- This is the pressure vessel of a bending tool: 700 bar, 166 kN of end thrust.
- Datum: the shoulder that seats against the cylinder head; distances run rearward unless stated.
- Head: internal thread M65 x 1.5, from 4 to 35 mm forward of the datum. The shoulder sits in a 76 mm recess.
- Piston: sealed and guided at 55 mm. At rest the ram's rear end stands on the floor, 109 mm back, and the seal's rear edge is 84.5 mm back. It travels 63 mm forward. The seal goes in from the front.
- Oil: a coupler with an R 3/8 taper stem enters from the side and must always open behind the seal.
- Room: 175 mm behind the datum.
- A dealer must be able to unscrew it.
- Dust and knocks on site. 3,000 a year.

With the bore set at 55 mm, the wall is the first choice. At 75 mm outside it is 10 mm thick, and the hoop stress is 70 x (37.5² + 27.5²) / (37.5² - 27.5²) = 233 MPa. Bar of 42CrMo4 sold quenched and tempered carries that, and turning it needs no later heat treatment that could distort the bore.

The floor is 18 mm thick with an R4 corner. The Rc 3/8 port is centred 14 mm ahead of the floor, so its edge stays 2 mm behind the seal. Its inner edge reaches about 690 MPa and beds in at the first pressure test.

Between shoulder and thread a 63 mm neck gives the threading tool its run-out. It carries 166 kN on 741 mm², or 224 MPa, so its corner is rounded at R0.8. The mouth opens to 57 mm over the last 4 mm to lead the seal in. The bore is honed and the outside blackened.

The model, in CadQuery:

```python
"""Barrel. z runs forward from its closed rear end; the shoulder, the brief's datum, is at z = 127.
FLOOR_Y and BARREL_Y count forward from the head's rear face, 1 mm behind the shoulder."""

import cadquery as cq

SEAT_DEPTH = 1
FLOOR_Y = 40
RELIEF_W = 4
BARREL_D, BARREL_Y, PORT_Z = 75, -126, 32
BORE = 55
BASE = 18
BASE_R = 4
BARREL_THREAD = 65
MOUTH_D = 57
MOUTH_L = 4
NECK_D, NECK_L, NECK_RAMP, NECK_R = 63, 4, 1.8, 0.8
BARREL_L = FLOOR_Y - RELIEF_W - BARREL_Y
BARREL_STEP = SEAT_DEPTH - BARREL_Y
PORT_D = 16.66


def section(*points):
    """Half section of a round piece, from (diameter, z) corners."""
    return cq.Workplane("XZ").polyline([(d / 2, z) for d, z in points]).close()


thread = BARREL_STEP + NECK_L
barrel = (
    section((0, 0), (BARREL_D, 0), (BARREL_D, BARREL_STEP), (NECK_D, BARREL_STEP), (NECK_D, thread - NECK_RAMP), (BARREL_THREAD, thread),
            (BARREL_THREAD, BARREL_L - 1), (NECK_D, BARREL_L), (0, BARREL_L))
    .revolve(360, (0, 0), (0, 1))
    .faces("<Z").edges().fillet(1.5)
)
barrel = (
    barrel.edges("%CIRCLE")
    .filter(lambda e: abs(e.Center().z - BARREL_STEP) < 0.1 and abs(e.radius() - NECK_D / 2) < 0.1)
    .fillet(NECK_R)
)

# The bore with its round floor, and the lead-in for the seal
bore = (
    section((0, BASE), (BORE, BASE), (BORE, BARREL_L - MOUTH_L), (MOUTH_D, BARREL_L), (0, BARREL_L))
    .revolve(360, (0, 0), (0, 1))
    .faces("<Z").edges().fillet(BASE_R)
)
port = cq.Workplane("XZ").center(0, PORT_Z).circle(PORT_D / 2).extrude(BARREL_D)

result = barrel.cut(bore).cut(port)
```
